The front half of a wet, drained camera ball turns in a socket of 43.5 mm radius. Origin: ball centre; x is the tilt axis, −y the view. The back half meets it at y 0, with M2.5 screws at x ±29.5, z ±10. Between them the halves clamp a drive horn (x 24.5 to 32, y ±10, z ±4; 0.4 N m peak) and a bearing, 11 mm across, at x −32 to −27. Parts inside reach x −24 and 24.5, with a 6.8 mm pivot boss to −27. A fixed 12 mm spindle stands below the centre while the ball tilts from 30 degrees down to 90 up. The sealed camera's 25 mm square flange faces y −27, with M2 screws 20 x 20 mm apart and a 13.6 mm barrel; a 21 mm trim ring seats at y −38. Ten yearly.

A thin sphere with seats inside and a slot is awkward to machine, and ten a year pay for no mould, so it is printed in resin, with the supports inside where marks don't show.

The shell has 42 mm radius and a 2.5 mm wall, 1.5 mm clear of the socket. Solid cheeks begin at x ±26, outside the parts within, and hold half of the horn's pocket and half of the bearing's seat. The horn is pinched at its ends, so it can't rock.

Four posts carry the camera, and the solid front is bored 14.8 mm for the barrel. Screw holes are sized for bonded brass inserts, because resin doesn't melt round hot ones.

A 13.5 mm slot runs from the underside 30.5 degrees forward, for the spindle at full downward tilt; it also drains the ball. A 2 mm tongue lines up the seam. A fine groove, 68 mm across, rings the face.

The model, in build123d:

```python
"""Ball front."""

import math
from build123d import *

BEARING = {"6002": (15, 32, 9, 20.4), "6801": (12, 21, 5, 14.9), "685": (5, 11, 5, 6.9)}  # bore, outside, width, inner ring
BALL_R = 42
BALL_WALL = 2.5
FACE_D, FACE_SEAM = 68, 0.8  # the seam round the ball's face
TILT_RANGE = (-30, 90)
DISC_END = 4.5
SPINDLE_D, PAN_SEAT_D, PAN_BEARING_W, _ = BEARING["6801"]
TILT_FACE = 20
CHEEK_X = 26
CHEEK_L = 12
PIVOT_END = -32
BALL_BOSS, BALL_SCREWS = 8, [(x, z) for x in (-29.5, 29.5) for z in (-10, 10)]
HORN = (20, 8, 7.5)
SLOT_W = SPINDLE_D + 1.5  # it also drains the ball, whose camera and servo are sealed units
LENS_RING_D = 21
LENS_BORE = 14
LENS_SEAT = 38
SENSOR_Y = 27
SENSOR_HOLES = 20


def outline(points, plane=Plane.XY):
    with BuildSketch(plane) as sketch:
        Polygon(*points, align=None)
    return sketch.sketch


def circles(points, d, plane=Plane.XY):
    with BuildSketch(plane) as sketch:
        with Locations(*points):
            Circle(d / 2)
    return sketch.sketch


def rectangles(points, w, h, r=0, plane=Plane.XY):
    with BuildSketch(plane) as sketch:
        with Locations(*points):
            RectangleRounded(w, h, r) if r else Rectangle(w, h)
    return sketch.sketch


def grid(size, centre=(0, 0)):
    return [(centre[0] + i * size[0] / 2, centre[1] + j * size[1] / 2) for i in (-1, 1) for j in (-1, 1)]


def mirrored(points):
    return [(side * x, y) for side in (1, -1) for x, y in points]


def across(y):
    """The plane of x and z at y; its normal points to -y, the way the camera looks."""
    return Plane.XZ.offset(-y)


def along(x):
    """The plane of y and z at x."""
    return Plane.YZ.offset(x)


def cut(sketch, depth):
    extrude(sketch, amount=depth, mode=Mode.SUBTRACT)


INSERT = {2: (3, 3), 2.5: (3.5, 4), 3: (4, 6)}  # outside, length
GLUE_GAP = 0.05  # resin doesn't melt, so its inserts are bonded
PIVOT_D, PIVOT_SEAT, PIVOT_W, _ = BEARING["685"]


def slot_sweep():
    """The room that the spindle takes as the ball tilts."""
    ends, reach = (TILT_RANGE[0] - 0.5, TILT_RANGE[1] + 0.5), BALL_R + 1
    ray = lambda a, r: (r * math.sin(math.radians(a)), -r * math.cos(math.radians(a)))
    with BuildPart() as sweep:
        extrude(outline([(0, 0), ray(ends[0], 2 * reach), ray(sum(ends) / 2, 2 * reach), ray(ends[1], 2 * reach)], along(0)), amount=SLOT_W / 2, both=True)
        for a in ends:
            extrude(circles([(0, 0)], SLOT_W, Plane((0, 0, 0), x_dir=(1, 0, 0), z_dir=(0, *ray(a, 1)))), amount=reach)
    return sweep.part


def ball_half(way):
    """Half shell toward y = way, with two cheeks that clamp the tilt horn and the pivot's bearing."""
    slot, seam = slot_sweep(), across(0)
    with BuildPart() as half:
        Sphere(BALL_R, rotation=(90, 0, 0))
        Sphere(BALL_R - BALL_WALL, rotation=(90, 0, 0), mode=Mode.SUBTRACT)
        split(bisect_by=seam, keep=Keep.BOTTOM if way > 0 else Keep.TOP)
        with BuildPart():
            extrude(rectangles(mirrored([((CHEEK_X + BALL_R) / 2, 0)]), BALL_R - CHEEK_X, 20, plane=seam), amount=-way * CHEEK_L)
            extrude(circles(BALL_SCREWS, BALL_BOSS, seam), amount=-way * BALL_R)
            extrude(rectangles([(math.copysign(BALL_R, x), z) for x, z in BALL_SCREWS], 2 * (BALL_R - BALL_SCREWS[-1][0]), BALL_BOSS, plane=seam), amount=-way * BALL_R)
            Sphere(BALL_R - 1, rotation=(90, 0, 0), mode=Mode.INTERSECT)
            cut(rectangles([(0, 0)], 2 * CHEEK_X, 2 * BALL_R, plane=seam), -way * BALL_R)
        add(slot, mode=Mode.SUBTRACT)
        cut(rectangles([(0, 0)], HORN[0], HORN[1] + 0.2, plane=along(TILT_FACE + DISC_END)), HORN[2] + 0.5)
        cut(circles([(0, 0)], PIVOT_SEAT, along(PIVOT_END)), PIVOT_W)
        cut(circles([(0, 0)], PIVOT_SEAT - 2, along(PIVOT_END - 1)), -CHEEK_X - PIVOT_END + 1)
    return half.part


def seam_ring(outer, high):
    """The tongue round the seam, or its groove; it stops at the cheeks and at the slot."""
    with BuildPart() as ring:
        extrude(circles([(0, 0)], 2 * outer, across(0)), amount=-high)
        cut(circles([(0, 0)], 2 * (BALL_R - BALL_WALL) - (high - 2) * 4, across(0)), -high)
        cut(rectangles([(0, 0)], 2 * BALL_R, 36 - (high - 2) * 4, plane=across(0)), -high)
        cut(rectangles([(0, -BALL_R)], SLOT_W + 2 - (high - 2) * 4, BALL_R, plane=across(0)), -high)
    return ring.part


half, tongue = ball_half(-1), seam_ring(BALL_R - 1.4, 2)
with BuildPart() as front:
    add(half)
    add(tongue)
    with BuildPart():
        extrude(circles([(0, 0)], BALL_R + 2, across(4 - LENS_SEAT)), amount=BALL_R)
        extrude(circles(grid((SENSOR_HOLES, SENSOR_HOLES)), 5.6, across(-SENSOR_Y)), amount=BALL_R)
        Sphere(BALL_R - 1, mode=Mode.INTERSECT)
    revolve(circles([(FACE_D / 2, -math.sqrt(BALL_R ** 2 - FACE_D ** 2 / 4))], FACE_SEAM), Axis.Y, mode=Mode.SUBTRACT)
    cut(circles([(0, 0)], LENS_RING_D + 0.1, across(-LENS_SEAT)), BALL_R)
    cut(circles([(0, 0)], LENS_BORE + 0.8, across(-SENSOR_Y)), BALL_R)
    cut(circles(grid((SENSOR_HOLES, SENSOR_HOLES)), INSERT[2][0] + GLUE_GAP, across(-SENSOR_Y)), 5)
    cut(circles(BALL_SCREWS, INSERT[2.5][0] + GLUE_GAP, across(0)), 6)

result = front.part
```
